Each bearing housing of a rail cart's wheels has an upright foot that bolts against this seat on the frame. Measured from the axle, the foot's face is 115 mm away toward the cart's middle, with a 2 mm shim before it, and the frame's 20 mm web ends at 142 mm. The foot is 70 mm wide, centred on the web, and reaches from 128 below the axle to 70 above. Two M16 x 50 bolts come through it 110 below the axle, 19 to each side of the web's middle, and use up 28.5 mm before they reach the seat. Braking pushes or pulls with up to 5 kN along the track. The housing may shift 2 mm every way when it is aligned, and the finished frame is too large to machine. Yearly need: 160.

Between shim and web there are 142 - 117 = 25 mm, and that is the seat's thickness. The bolts then reach 21.5 mm into it, 1.3 times their diameter, so plain tapped holes in S235 hold 5 kN easily and no nuts are needed behind.

Flat bar, sawn to 220 mm, gives the block. It starts level with the foot's lower end, 128 below the axle, and runs 22 mm past its upper end. At 100 mm wide it leaves 15 mm on each side of the foot, which covers the 2 mm of shift. The weld lies behind, in a fillet along each side of the web. The tapped holes come out there only 1 mm from the web, and a full-length fillet would run into their threads. Both fillets therefore stop 90 below the axle, 12 mm above the holes; the 182 mm left on each side carries 5 kN easily. The model below is the bare block, and a comment in it tells the welder where to stop.

The face is milled while the seat is still a loose block, since the frame can't be machined later. It has no key or step, so the shimmed housing can slide on it until the wheel is true.

The part in CadQuery (millimetres):

```python
"""Side seat, lying on its milled face: X points up the cart, Z from the face to the web; the origin is on the face, level with the axle."""

import cadquery as cq

SIDES = (-1, 1)
FOOT_END = 128
FOOT_BOLTS = [(-110, s * 19) for s in SIDES]
SEAT_L, SEAT_W, SEAT_T = 220, 100, 25

# As the frame is larger than the mill's table, the seats are faced first, then clamped four at a time (two of these and the two seats above the housings) to a gauge of the wheel's two housings,
# set true on the finished frame and welded so
# Weld: a fillet along each side of the web, from the seat's upper end down to X = -90 and no further, to keep clear of the tapped holes
seat = (
    cq.Workplane("XY", origin=(-FOOT_END, 0, 0))
    .box(SEAT_L, SEAT_W, SEAT_T, centered=(False, True, False))
    .faces(">Z")
    .workplane(origin=(0, 0, 0))
    .pushPoints(FOOT_BOLTS)
    .hole(16)
)

result = seat
```
